- Keeps a robot's driver board dry under 10 m of water (1 bar).
- Board: 96 × 136 mm, on four M3 standoffs at 84 × 124 mm.
- Leads: eight sockets with M12 × 1.5 studs, hexagons 15 across flats and 16 mm plug sleeves, and one with an M20 × 1.5 stud and a hexagon 27 across flats. All studs are 9 mm long and seal by O-rings on the outside.
- The leads come from both sides of the robot, so the sockets belong on the two opposite ends.
- Deck: four M5 screws from below, at 120 × 110 mm.
- A flat lid with a 2 mm rubber gasket closes the top; it must come off for service.
- The board's valve drivers give off some heat.
- 40 a year.

A leak ends the job, so I want no welds and no porous casting. The box is milled from 6061 plate, which also carries the board's heat into the water. It measures 130 × 170 × 52 mm outside.

The walls are 10 mm, so the 9 mm studs find full thread, and there is room for the lid's ten M4 screws in the rim. These sit between the sockets, so that no thread breaks into another. The deck's M5 threads also run up into the side walls and not into the room.

Both ends are faced for the O-rings. The small sockets stand 22 mm apart, which leaves 6 mm between their sleeves. The large one sits 3 mm lower, at 35 mm, so that its hexagon's corners stay below the top edge.

The floor is 9 mm. The blind M3 holes for the board leave about 2 mm of metal beneath them. At 1 bar the floor sees only about 7 MPa.

CAD program (build123d, mm):

```python
"""Control box."""

from build123d import *

X, Y, Z = Vector(1, 0, 0), Vector(0, 1, 0), Vector(0, 0, 1)
SIDES = (-1, 1)  # left, right
UP = (Align.CENTER, Align.CENTER, Align.MIN)
PITCH = {3: 0.5, 4: 0.7, 5: 0.8, 6: 1, 8: 1.25, 10: 1.5, 12: 1.75, 16: 2}  # ISO coarse threads


def hole(at, along, d, depth, **more):
    """A drilled hole; more: tap, pitch, tap_depth, ream, countersink, flat (its bottom)."""
    return dict(at=Vector(at), along=Vector(along), d=d, depth=depth, **more)


def tapped(at, along, size, length, through=False):
    """A thread of that length, metric (its size) or fine (diameter, pitch), and the core hole under it."""
    d, pitch = size if isinstance(size, tuple) else (size, PITCH[size])
    core, deep = round((d - pitch) * 20) / 20, length + 2 * pitch * through
    return hole(at, along, core, round(deep + 1.6 * pitch + 0.3 * core, 1), tap=d, pitch=pitch, tap_depth=deep)


EBOX = (130, 170, 52)
EBOX_WALL = 10
EBOX_FLOOR = 9
EBOX_R = 8
EBOX_SCREWS = [(a * 58, b * 78) for a in SIDES for b in SIDES] + [(a * 60, b * 26) for a in SIDES for b in SIDES] + [(-11, b * 80) for b in SIDES]  # between the sockets, so that no thread breaks into one
EBOX_FEET = [(a * 60, b * 55) for a in SIDES for b in SIDES]
BOARD_SCREWS = [(a * 42, b * 62) for a in SIDES for b in SIDES]
SOCKET_Z = 38
LEADS = {"left track": (-1, 0), "lift": (-1, 22), "pump": (1, -22), "right track": (1, 22), "auger": (1, -44), "light bar": (1, 0), "left lamp": (-1, 44), "right lamp": (1, 44)}  # the side of its socket, and its x
LEAD_SOCKETS = [((x, s * EBOX[1] / 2, SOCKET_Z), s * Y) for s, x in LEADS.values()]
SUPPLY_SOCKET = ((-30, -EBOX[1] / 2, SOCKET_Z - 3), -Y)
SMALL_PLUG, LARGE_PLUG = ((12, 1.5), (12, 1), 16, 48), ((20, 1.5), (22, 1.5), 28, 80)  # wet-mate: the socket's thread, the sleeve's thread and diameter, how far the pair stands out
EBOX_JIG_HOLES = [tapped(at, -way, SMALL_PLUG[0], EBOX_WALL, True) for at, way in LEAD_SOCKETS] + [tapped(SUPPLY_SOCKET[0], Y, LARGE_PLUG[0], EBOX_WALL, True)] + [tapped((x, y, 0), Z, 5, 11) for x, y in EBOX_FEET]
EBOX_TOP_HOLES = [tapped((x, y, EBOX[2]), -Z, 4, 11) for x, y in EBOX_SCREWS]
EBOX_JIG_HOLES += [tapped((x, y, EBOX_FLOOR), -Z, 3, 5.5) for x, y in BOARD_SCREWS]


def on(at, axis=Z, x=None):
    """A place with its z along axis."""
    return Location(Plane(Vector(at), x_dir=x or (Z if abs(Vector(axis).normalized().X) > 0.9 else X), z_dir=axis))


def outline(points, radius=0):
    with BuildSketch() as sketch:
        area = sum(a[0] * b[1] - a[1] * b[0] for a, b in zip(points, [*points[1:], points[0]]))
        Polygon(*(points if area > 0 else points[::-1]), align=None)
        if radius:
            fillet(sketch.vertices(), radius)
    return sketch.sketch


def spun(section):
    """A section (r, z) revolved about z."""
    with BuildPart() as body:
        with BuildSketch(Plane.XZ):
            add(outline(section))
        revolve(axis=Axis.Z)
    return body.part


def bores(holes):
    """What the drills, reamers, countersinks and taps take away."""
    cutters = []
    for h in holes:
        r = h.get("ream", h["d"]) / 2
        section = [(0, -h["depth"]), (r, (0 if "flat" in h else 0.6 * r) - h["depth"])]
        if "tap" in h:
            end = min(h["tap_depth"], h["depth"] - 0.6 * r - 0.01)
            section += [(r, -end), (h["tap"] / 2, -end)]
            r = h["tap"] / 2
        if "countersink" in h:
            section += [(r, r - h["countersink"] / 2)]
            r = h["countersink"] / 2
        cutters.append(spun(section + [(r, 0), (0, 0)]).solid().moved(on(h["at"], -h["along"])))
    return cutters


def drill(holes):
    for cutter in bores(holes):
        add(cutter, mode=Mode.SUBTRACT)


def ebox_room():
    with BuildSketch() as room:
        RectangleRounded(EBOX[0] - 2 * EBOX_WALL, EBOX[1] - 2 * EBOX_WALL, EBOX_R + 1)
    return room.sketch


with BuildPart() as box:
    Box(*EBOX, align=UP)
    with BuildSketch(Plane.XY.offset(EBOX_FLOOR)):
        add(ebox_room())
    extrude(amount=EBOX[2], mode=Mode.SUBTRACT)
    drill(EBOX_TOP_HOLES + EBOX_JIG_HOLES)

result = box.part
```
